We need a spacer that carries a tiny vibration motor under a flat fibreglass panel, in a toy shaken along by that motor.

Take the panel's underside as datum. The motor's round can is 4 mm across and 7.4 mm long, with its axis parallel to the panel. On its shaft, starting 0.55 mm beyond the can's front face, an off-centre weight 3 mm long sweeps a circle of 2 mm radius. It must clear the panel by at least 0.8 mm, on every toy, however hard the assembler presses.

Two solder pads lie beside the motor, their inner edges 6.5 mm either side of its axis; keep off them. The weight pulls with 0.1 N, a hundred times a second. The panel gets hot in the sun. We build 200 a year, one in each.

The weight has the same radius as the can, so whatever thickness lies under the can is the running gap. I take 1 mm, a stock thickness of acrylic sheet, against the 0.8 mm asked for. It must be extruded sheet, which keeps within about 10% and so leaves 0.9 mm; cast sheet this thin can be half a millimetre out. Measure the sheet before cutting, and refuse it if it is anywhere under 0.9 mm. Hot melt alone could fill that space, but the can would sink into it while it is soft, and the gap would vary from toy to toy. A solid piece stops the can at the same height every time.

The shim is 4 mm wide, like the can, and stays well clear of the pads. At 6 mm long it ends 0.7 mm inside each end of the can, so glue can close round all four of its sides and hold can and shim together. The corners have a 0.5 mm radius.

It is a flat outline with no holes, laser-cut from sheet. At 200 a year that needs no tool.

CAD program (OpenSCAD, mm):

```openscad
// Motor shim. Its origin is the middle of the face that lies on the can; the panel's underside is at z = SHIM_T.

$fn = 96;

// the can is pressed on a solid shim, whose thickness is the weight's running gap
SHIM_W = 4;
SHIM_L = 6;
SHIM_T = 1;
SHIM_R = 0.5;

module motor_shim() {
    linear_extrude(SHIM_T)
        offset(r = SHIM_R)
            square([SHIM_W - 2 * SHIM_R, SHIM_L - 2 * SHIM_R], center = true);
}

motor_shim();
```
